Background: a wash-down cable chain has no hinges. Stiff ribs stand 18.5 mm apart, and this part joins each to the next, bends between them and springs back to hold the chain's arch.

Requirements, measured from the middle between two ribs:
- Each rib has a seat 10 mm wide, open at the side. Its lips begin at 5.05 mm. The seat is 3.6 mm high as far as 5.65 mm and widens to 5.0 mm at its back, at 7.95 mm.
- A ramped pip, 0.5 mm high, 4 mm long across the chain and 3 mm high, stands in the middle of the seat's back and must keep the part from sliding out.
- Bend 13.5 degrees in the arch, 19.5 at most.
- Stiffness about 1 Nm per radian.
- Wet, in constant motion.
- 360 a year; one small tool is allowed.

Stiffness decides the material. The free length between the ribs' lips is 10.1 mm, and a band 3.6 mm thick and 10 mm wide has a second moment of 38.9 mm⁴. With a hard polyurethane of about 260 MPa, 260 x 38.9 / 10.1 gives 1.0 Nm per radian. Nylon at 1,700 MPa would be over six times too stiff.

In the arch the surface stretches by 0.236 / 10.1 x 1.8, or 4%, which polyurethane bears repeatedly. As the chain is wet, it must be a polyether grade: polyester grades slowly break down in water and crack.

Each end flares into a dovetail, with a 2 mm radius where it leaves the band. A shallow V notch across the end face takes the rib's pip, so the link slides in from the side and stays.

The allowed tool goes into a mould that parts in the band's middle plane. Dovetails and notches then release without slides. The gate sits at the side of a dovetail, away from the bending length.

The model, in OpenSCAD:

```openscad
// Band link.

$fn = 96;

RIB_PITCH = 18.5;
RIB_W = 10;
BAND_H = 3.6;
// a link's dovetail, from the middle of the rib
KEY_ROOT = 1.3;
KEY_NECK = 3.6;
KEY_H = 5;
KEY_PIP = [4, 0.5];  // length and height of the ramped pip that keeps it in its seat
BOTH = [-1, 1];

notch = KEY_H;

end = RIB_PITCH / 2 - KEY_ROOT;
length = KEY_PIP[0];
high = KEY_PIP[1];
half = [
    [RIB_PITCH / 2 - KEY_NECK, BAND_H / 2],
    [end, KEY_H / 2],
    [end, -KEY_H / 2],
    [RIB_PITCH / 2 - KEY_NECK, -BAND_H / 2]
];

// The band with a dovetail at each end: necks rounded by 2, tips by 0.4
module outline() {
    offset(r = 0.4) offset(delta = -0.4)
        offset(r = -2) offset(delta = 2)
            polygon(concat(half, [for (p = half) -p]));
}

// The pip's seat in the end at side s; its ramps run on past the end face
module seat(s) {
    offset(r = 1) offset(delta = -1)
        polygon([
            [s * (end - high), 0],
            [s * (end + high), length],
            [s * (end + high + 3), length],
            [s * (end + high + 3), -length],
            [s * (end + high), -length]
        ]);
}

difference() {
    linear_extrude(RIB_W, center = true) outline();
    for (s = BOTH)
        rotate([90, 0, 0])
            linear_extrude(notch, center = true) seat(s);
}
```
